A centrifuge's rotor lid is closed by hand, without tools, many times a day. This knob does it. Depths are below its bearing face, with the lid shut.

- It bears on a PTFE bush, bore Ø26.4, flange Ø38 x 1.5 mm. Next come the 2 mm lid and a shim ring, 26.2 x 37 x 0.5. Lid, bush and ring stay on the knob when it is lifted off, with 0.4 mm of end play.
- It screws into a steel hub: plain Ø28 from 6.25 to 9.25 mm, M26 x 1.5 thread from there to 16.75, a step at 19.75 that it must not touch.
- A Ø12 nut inside the hub rises to 2.5 mm below the face; a 6 mm key must reach it through the knob.
- At most 5 turns and 2 N·m, about 600 N of pull.
- 19 mm of room above the face.
- 12,000 rpm; autoclave at 121 °C. 400 a year.

The knob spins with the rotor, so it should be light, and its thread runs in steel. I turn it from aluminium 6061 and hard anodise it against wear. A 0.05 mm coat grows 0.025 mm out of each flank, which adds 4 x 0.025 = 0.1 mm to the thread's pitch diameter. A standard 6g thread leaves only about 0.03 mm for that and could bind in the hub, so the pitch diameter is cut 0.15 mm under size before the coat.

The grip is Ø52 and 10 mm high, with eight flutes 3 mm deep. Across the flute floors, 2 N·m takes 2 / 0.046 = 43 N from thumb and fingers. The top is recessed to save mass, which leaves 1.5 mm of wall at the flutes.

The spigot is 19 mm long and ends 0.75 mm short of the hub's step. A plain Ø24 nose, 2.5 mm long, leads the thread in square. The thread has 5.2 mm of full length and closes in about 4 turns. A groove for a standard 26 mm circlip sits just below the shim ring and holds the lid on.

A Ø17 hole runs right through, clear of the nut and wide enough for the key. A relief at the thread's upper end lets the tool run out.

CAD program (build123d, mm):

```python
"""Knob."""

from build123d import *

LID_THREAD = 26
RELIEF_W = 3
CLIP_PLAY = 0.1
LID_WALL = 2
KNOB_R, KNOB_H, KNOB_CHAMFER, GRIP_Z, KNOB_NECK_R, KEY_HOLE_R = 26, 11, 0.5, 1, 20, 8.5
RECESS_R, RECESS_STEP_Z, RECESS_FLOOR_R, RECESS_Z = 21.5, 6, 20, 3.5
FLUTES, FLUTE_R, FLUTE_DEPTH, LOBE_FILLET = 8, 20, 3, 3
BUSH_FLANGE_T = 1.5
LID_END_PLAY = 0.4
WASHER_T = 0.5
KNOB_GROOVE_R = 12.45
KNOB_CLIP_T = 1.2
KNOB_LAND, KNOB_RELIEF_R, SPIGOT_L = 1.7, 11.9, 19
NOSE_R, NOSE_L = 12, 2.5  # a plain nose leads the thread in square, and keeps it off the bench
KNOB_CLIP_Z = -(BUSH_FLANGE_T + LID_WALL + LID_END_PLAY + WASHER_T + KNOB_CLIP_T)


def outline(corners):
    """Adds a closed outline to the open sketch; a corner is (r, z), or (r, z, fillet radius)."""
    face = Polygon(*[c[:2] for c in corners], align=None, mode=Mode.PRIVATE).face()
    for r, z, *radius in corners:
        if radius:
            face = face.fillet_2d(radius[0], [face.vertices().sort_by_distance((r, z, 0))[0]])
    add(face)


KNOB_LAND_Z, KNOB_GROOVE_TOP = KNOB_CLIP_Z - KNOB_LAND, KNOB_CLIP_Z + KNOB_CLIP_T + CLIP_PLAY
KNOB_THREAD_Z = NOSE_L - SPIGOT_L + LID_THREAD / 2 - NOSE_R
KNOB_TIP = [(NOSE_R - 0.5, -SPIGOT_L), (NOSE_R, 0.5 - SPIGOT_L), (NOSE_R, NOSE_L - SPIGOT_L), (LID_THREAD / 2, KNOB_THREAD_Z)]
KNOB_GROOVES = [(LID_THREAD / 2, KNOB_LAND_Z - RELIEF_W), (KNOB_RELIEF_R, KNOB_LAND_Z - RELIEF_W), (KNOB_RELIEF_R, KNOB_LAND_Z),
                (LID_THREAD / 2, KNOB_LAND_Z), (LID_THREAD / 2, KNOB_CLIP_Z), (KNOB_GROOVE_R, KNOB_CLIP_Z),
                (KNOB_GROOVE_R, KNOB_GROOVE_TOP), (LID_THREAD / 2, KNOB_GROOVE_TOP)]
KNOB_NECK = [(LID_THREAD / 2, 0), (KNOB_NECK_R, 0), (KNOB_NECK_R + GRIP_Z, GRIP_Z)]
KNOB_RECESS = [(RECESS_R + 0.3, KNOB_H), (RECESS_R, KNOB_H - 0.3), (RECESS_R, RECESS_STEP_Z, 0.5), (RECESS_FLOOR_R, RECESS_STEP_Z, 0.4),
               (RECESS_FLOOR_R, RECESS_Z, 0.8), (KEY_HOLE_R, RECESS_Z, 0.5)]


def knob_grip():
    with BuildSketch() as grip:
        Circle(KNOB_R)
        with PolarLocations(KNOB_R - FLUTE_DEPTH + FLUTE_R, FLUTES):
            Circle(FLUTE_R, mode=Mode.SUBTRACT)
        fillet(grip.vertices(), LOBE_FILLET)
    return grip.sketch


with BuildPart() as knob:
    with BuildSketch(Plane.XY.offset(GRIP_Z)):
        add(knob_grip())
    extrude(amount=KNOB_H - GRIP_Z)
    chamfer(knob.edges().group_by(Axis.Z)[-1], KNOB_CHAMFER)
    with BuildSketch(Plane.XZ):
        outline(KNOB_TIP + KNOB_GROOVES + KNOB_NECK + [(0, GRIP_Z), (0, -SPIGOT_L)])
    revolve()
    with BuildSketch(Plane.XZ):
        outline(KNOB_RECESS + [(KEY_HOLE_R, -SPIGOT_L), (0, -SPIGOT_L), (0, KNOB_H)])
    revolve(mode=Mode.SUBTRACT)

result = knob.part
```
